This cover closes the front of a robot's upper arm, left and right alike. Measure from the shoulder's centre: x forward, y sideways, z up the hanging arm.

The arm's own bracket has its front face at x = 32, with M3 threads at y = 0, z = −60 and z = −84. Screw heads on it stand 4 mm proud. A second bracket comes from the chest. It fills the space up to x = 24 around the shoulder, and the arm swings 90° sideways past it, about the x axis. Nothing of yours may touch it above z = −56.

The rear cover meets you at x = 0, with 3.6 mm holes at y = ±33.5, z = −70. Below, the forearm's covers turn at z = −127. A sleeve hangs in front at x = 47.

The arm is only ever knocked lightly. We build six a year.

The chest's bracket sweeps right through the upper half of this cover. So above z = −56 everything behind x = 25.5 is cut away, which leaves 1.5 mm to the bracket. What remains there is a front shield; below it the cover is a full half shell down to z = −124, 3 mm above the forearm.

The front lies at 42 mm at most, inside the sleeve. With a 2 mm wall it clears the screw heads by about 4 mm. Two 10 mm bosses land on the arm's bracket and take M3 screws from the front.

Two 3 mm pegs in the seam, at z = −70, keep both halves in line; the 3.6 mm holes absorb printing scatter. The shape is symmetrical about y = 0, so one design fits both arms. Powder-printed PA12 needs no tooling for six a year. The top is closed, with a 20 mm rounded edge.

The model, in CadQuery:

```python
"""Upper arm front cover."""

import math
import cadquery as cq

CLEAR = 3.4
REDUCER_LENGTH, REDUCER_RING, REDUCER_PAD = 33, 23, 6
BRACKET_C = 16
ARM_COVER_SCREWS = [(0, -60), (0, -84)]
WALL = 2
SEAM = 0.2
BOSS_D, BOSS_FLOOR, BOSS_WELL = 10, 3, 6.4
PEG_D, PEG_LENGTH, PEG_BOSS, PEG_BOSS_L, PEG_INSET = 3, 4, 8, 6, 4.5  # pegs keep a seam in line
# z, x0, x1, y0, y1, n
UPPER_ARM_ROWS = [(-124, -37, 40, -37, 37, 2.8), (-70, -44, 42, -38, 38, 3), (-20, -58, 42, -37, 37, 3.4), (17, -58, 42, -37, 37, 3.4)]
EDGE = 20
SLOT_X, SLOT_Z = 25.5, -56
ROLL_OUT = BRACKET_C + REDUCER_LENGTH - REDUCER_RING


def section(row, seam):
    """The outline across Z, in front of the seam; n = 2 is an ellipse, 6 nearly square."""
    z, _, x1, y0, y1, n = row
    y, half, high = (y0 + y1) / 2, (y1 - y0) / 2, x1 - seam
    fine = []
    for k in range(401):
        t = k * math.pi / 400
        across = math.copysign(abs(math.cos(t)) ** (2 / n), math.cos(t))
        fine.append((seam + high * (math.sin(t) ** (2 / n) if 0 < k < 400 else 0), y - half * across))
    run = [0]
    for a, b in zip(fine, fine[1:]):
        run.append(run[-1] + math.dist(a, b))
    points = [fine[0]]
    for k in range(1, 14):
        s = run[-1] * k / 14
        i = sum(d <= s for d in run) - 1
        t = (s - run[i]) / (run[i + 1] - run[i])
        points.append(tuple(a + (b - a) * t for a, b in zip(fine[i], fine[i + 1])))
    points.append(fine[-1])
    curve = cq.Edge.makeSpline(
        [cq.Vector(px, py, z) for px, py in points],
        tangents=[cq.Vector(run[-1] / 14, 0, 0), cq.Vector(-run[-1] / 14, 0, 0)],
        parameters=list(range(15)),
        scale=False,
    )
    line = cq.Edge.makeLine(cq.Vector(seam, y1, z), cq.Vector(seam, y0, z))
    return cq.Wire.assembleEdges([curve, line])


def closed_end(row, depth):
    """Rows from the full section to the tip of a flat end with an edge of that radius."""
    z, x0, x1, y0, y1, n = row
    out = []
    for angle in range(90, 5, -12):
        along = depth * math.cos(math.radians(angle))
        edge = depth * (1 - math.sin(math.radians(angle)))
        out.append((z + along, x0 + edge, x1 - edge, y0 + edge, y1 - edge, n))
    return out


def evenly(rows):
    """Rows at even steps, on curves that pass through the given ones and never overshoot them."""
    steps = [math.hypot(b[0] - a[0], max(abs(v - u) for u, v in zip(a[1:5], b[1:5]))) for a, b in zip(rows, rows[1:])]
    rates = [[(v - u) / h for u, v in zip(a, b)] for a, b, h in zip(rows, rows[1:], steps)]
    slopes = [rates[0], *([2 * p * q / (p + q) if p * q > 0 else 0 for p, q in zip(a, b)] for a, b in zip(rates, rates[1:])), rates[-1]]
    out, count = [], min(max(round(2 * sum(steps) / min(steps)), 8), 30)
    for i in range(count):
        s, k = i * sum(steps) / (count - 1), 0
        while k < len(steps) - 1 and s > steps[k]:
            s, k = s - steps[k], k + 1
        t, h = s / steps[k], steps[k]
        out.append([(1 + 2 * t) * (1 - t) ** 2 * a + t * (1 - t) ** 2 * h * p + t * t * (3 - 2 * t) * b + t * t * (t - 1) * h * q for a, b, p, q in zip(rows[k], rows[k + 1], slopes[k], slopes[k + 1])])
    return out


def facing(wall=0):
    """The front half of the upright cover, or with wall the room inside it."""
    rows, seam = evenly(UPPER_ARM_ROWS), SEAM
    if wall:
        pairs = [(rows[max(k - 1, 0)], rows[min(k + 1, len(rows) - 1)]) for k in range(len(rows))]
        rows = [[r[0], *(r[i] + wall * math.hypot(1, (b[i] - a[i]) / (b[0] - a[0])) * (1 if i % 2 else -1) for i in range(1, 5)), r[5]] for r, (a, b) in zip(rows, pairs)]
        rows[0][0] -= 0.2
        seam -= 1
    body = cq.Solid.makeLoft([section(r, seam) for r in rows])
    end = cq.Solid.makeLoft([section(r, seam) for r in closed_end(rows[-1], EDGE - wall)])
    return cq.Workplane(obj=body.fuse(end))


def studs(x, spots, d, height):
    """Cylinders along X that start at x."""
    return cq.Workplane("YZ", origin=(x, 0, 0)).pushPoints(spots).circle(d / 2).extrude(height)


plane = ROLL_OUT + REDUCER_PAD
z, _, _, y0, y1, _ = UPPER_ARM_ROWS[1]
rim = [(y0 + PEG_INSET, z), (y1 - PEG_INSET, z)]

# the room leaves bosses for the pegs and the screws
room = (
    facing(WALL)
    .cut(studs(-PEG_BOSS_L, rim, PEG_BOSS, 2 * PEG_BOSS_L))
    .cut(studs(plane, ARM_COVER_SCREWS, BOSS_D, 200))
)

# the shoulder bracket swings here
slot = (
    cq.Workplane("XY")
    .box(SLOT_X + 1, 100, 50 - SLOT_Z, centered=(False, True, False))
    .translate((-1, 0, SLOT_Z))
)

result = (
    facing()
    .cut(room)
    .cut(studs(plane - 1, ARM_COVER_SCREWS, CLEAR, BOSS_FLOOR + 2))
    .cut(studs(plane + BOSS_FLOOR, ARM_COVER_SCREWS, BOSS_WELL, 200))
    .union(studs(-PEG_LENGTH, rim, PEG_D, PEG_LENGTH + 1))
    .cut(slot)
)
```
